On a drone's left arm, a tilting head carries a rotor motor and the servo that turns it; this is its main body, 150 a year, outdoors. Measure outward from its inner face and from the tilt axis: bearings of 12 × 18 × 4 mm and 8 × 14 × 4 mm, the second with a 15.6 mm flange, start at 0 and 16.6 mm on a fixed axle. The motor, 42 mm across with four M3 threads on a 25 mm circle, stands 11 mm above the axis, 22.5 mm out, and pulls with 20 N; its leads drop through the floor beneath it. The servo's case fills 21 to 48 mm out, 21 mm aft to 9 mm ahead and 6.5 mm above and below the axis, with 2 mm thick lugs 31 mm out. A separate cover closes the underside from 5 mm below the axis, and a fixed groove of 18 mm radius in the bracket, 0.8 mm from the inner face, limits the swing.

Two thin bearings must share one axis while a motor pulls and warms the same part, so I mill it from 6061-T6. Printed plastic would creep round the bearings.

Both seats are bored from the inner face in one setting, 0.01 mm under the bearings' size. The large bearing stops at a lip with a 16.5 mm hole, which the small one's 15.6 mm flange passes. The small bearing stops on its flange, so neither needs a clip.

The motor stands in a recess 1 mm deep on a 2 mm deck, with a 9 mm hole for its leads. The side walls are 1.6 mm. Two seats left in the pocket take the servo's lugs, with M2.5 threads.

A 3 mm hole at 18 mm radius holds the stop pin. The outer corners have a 13 mm radius, and the pocket's 3.2 mm corners suit a 6 mm cutter.

The model, in CadQuery:

```python
"""Left cradle."""

import math
import cadquery as cq

STOP_RADIUS = 18
CRADLE_LONG, CRADLE_Y, CRADLE_Z, CRADLE_CORNER, CRADLE_EDGE = 56, (-28, 22), (-12, -5, 12), 13, 5  # z: underside of the cover, joint, top
CRADLE_WALL, CRADLE_FLOOR, CRADLE_RADIUS, CRADLE_RECESS, CRADLE_BOSSES = 1.6, 9, 3.2, 44, (10.6, 9)
BEARING_WALLS, TILT_BEARINGS, BEARING_WIDE = ((0, 4.8), (17.4, 20.4)), ((12, 18), (8, 14)), 4  # 6701 and MF148
BEARING_LIP = 16.5
BEARING_LEAD = 0.4
BEARING_SEATS = [outside - 0.01 for _, outside in TILT_BEARINGS]  # a transition fit, as thin rings need
COVER_SCREWS = ((14.5, -23), (42, 16))
COVER_THREAD = 6
TILT_SERVO_Y = (-21, 9)
SERVO_PLAY = 0.3
TILT_LUG_X, TILT_LUG, TILT_LUG_HOLE = 31, (8, 5.2, 2), 2.8  # its two lugs: width, reach and thickness; from the case to the screw
MOTOR_X = 22.5
MOTOR_Z = 11
MOTOR_SCREWS = 25
LEAD_ANGLE = 230
LEAD_RADIUS = 15.5
M3_CLEAR = 3.4
M25_CORE = 2.05
PHASE_PORT = 9


def sin(angle):
    return math.sin(math.radians(angle))


def cos(angle):
    return math.cos(math.radians(angle))


SIDES = (-1, 1)
CRADLE_HOLES = [(MOTOR_X + MOTOR_SCREWS / 2 * cos(LEAD_ANGLE + a), MOTOR_SCREWS / 2 * sin(LEAD_ANGLE + a)) for a in (45, 135, 225, 315)]
PHASE_HOLE = (MOTOR_X + LEAD_RADIUS * cos(LEAD_ANGLE), LEAD_RADIUS * sin(LEAD_ANGLE))
TILT_LUGS = [(TILT_LUG_X, y + end * TILT_LUG_HOLE) for y, end in zip(TILT_SERVO_Y, SIDES)]


def rods(spots, z, diameter, length):
    """Upright rods that start at the height z."""
    return cq.Workplane("XY", origin=(0, 0, z)).pushPoints(spots).circle(diameter / 2).extrude(length)


def box(x, y, z):
    return cq.Workplane("XY", origin=(min(x), min(y), min(z))).box(
        abs(x[1] - x[0]), abs(y[1] - y[0]), abs(z[1] - z[0]), centered=False
    )


def cradle_plan(z, inset=0.0):
    """The cradle's outline as a block between two heights, or what lies so far inside its outer wall."""
    return (
        box((0, CRADLE_LONG - inset), (CRADLE_Y[0] + inset, CRADLE_Y[1] - inset), z)
        .edges("|Z and >X")
        .fillet(CRADLE_CORNER - inset)
    )


def cradle_pocket(deep, floor):
    """The room under the cradle's deck; its deep part leaves the two seats that the servo's lugs are screwed to."""
    z = (CRADLE_Z[1], floor)
    wall = BEARING_WALLS[1]
    (x0, y0), (x1, y1) = COVER_SCREWS
    pocket = (
        cradle_plan(z, CRADLE_WALL)
        .cut(box((-BEARING_WALLS[0][1], BEARING_WALLS[0][1]), (-40, 40), z))
        .cut(box(wall, (CRADLE_BOSSES[1] - 50, CRADLE_BOSSES[1]), z))
        .cut(box((x0 - 3, x0 + 4), (y0 - 7, y0 + 3), z))
        .cut(box((x1 - 3, x1 + 3), (y1 - 3, y1 + 7), z))
    )
    if deep:
        low, high = TILT_SERVO_Y[0] - SERVO_PLAY, TILT_SERVO_Y[1] + SERVO_PLAY
        left, right = TILT_LUG_X - TILT_LUG[0] / 2, TILT_LUG_X + TILT_LUG[0] / 2
        pocket = pocket.cut(box((wall[0], right), (low - 20, low), z)).cut(box((left, right), (high, high + 20), z))
    outline = pocket.faces("<Z").wires().val()
    core = outline.offset2D(-CRADLE_RADIUS, "intersection")[0]
    rounded = core.offset2D(CRADLE_RADIUS, "arc")[0]
    return cq.Workplane("XY").add(rounded).toPending().extrude(z[1] - z[0])


def make_cradle():
    _, joint, top = CRADLE_Z
    cradle = cradle_plan((joint, top)).faces(">Z").edges("not <X").fillet(CRADLE_EDGE)
    for wall, half in zip(BEARING_WALLS, CRADLE_BOSSES):
        cradle = cradle.union(box(wall, (-half, half), (-CRADLE_BOSSES[0], joint)))

    for deep, floor in ((False, TILT_LUG[2] / 2), (True, CRADLE_FLOOR)):
        cradle = cradle.cut(cradle_pocket(deep, floor))

    recess = rods([(MOTOR_X, 0)], MOTOR_Z, CRADLE_RECESS, top - MOTOR_Z).union(
        box((-MOTOR_X, MOTOR_X), (-CRADLE_RECESS / 4, CRADLE_RECESS / 4), (MOTOR_Z, top))
    )
    cradle = (
        cradle.cut(recess)
        .cut(rods(CRADLE_HOLES, CRADLE_FLOOR, M3_CLEAR, 4))
        .cut(rods([PHASE_HOLE], CRADLE_FLOOR, PHASE_PORT, 4))
    )

    for spots, z in ((COVER_SCREWS, joint), (TILT_LUGS, TILT_LUG[2] / 2)):
        for d, deep in ((2.5, COVER_THREAD), (M25_CORE, COVER_THREAD + 2)):
            cradle = cradle.cut(rods(spots, z, d, deep))

    for d, deep in zip((BEARING_SEATS[0], BEARING_LIP, BEARING_SEATS[1]), (BEARING_WIDE, BEARING_WALLS[0][1], BEARING_WALLS[1][1])):
        cradle = cradle.cut(cq.Workplane("YZ").circle(d / 2).extrude(deep))
    for d, (mouth, _) in zip(BEARING_SEATS, BEARING_WALLS):
        lead = cq.Solid.makeCone(
            d / 2 + BEARING_LEAD, d / 2 - 0.5, BEARING_LEAD + 0.5, cq.Vector(mouth, 0, 0), cq.Vector(1, 0, 0)
        )
        cradle = cradle.cut(cq.Workplane(obj=lead))

    return cradle.cut(cq.Workplane("YZ").center(STOP_RADIUS, 0).circle(3 / 2).extrude(8))


part = make_cradle()

result = part.mirror("YZ")
```
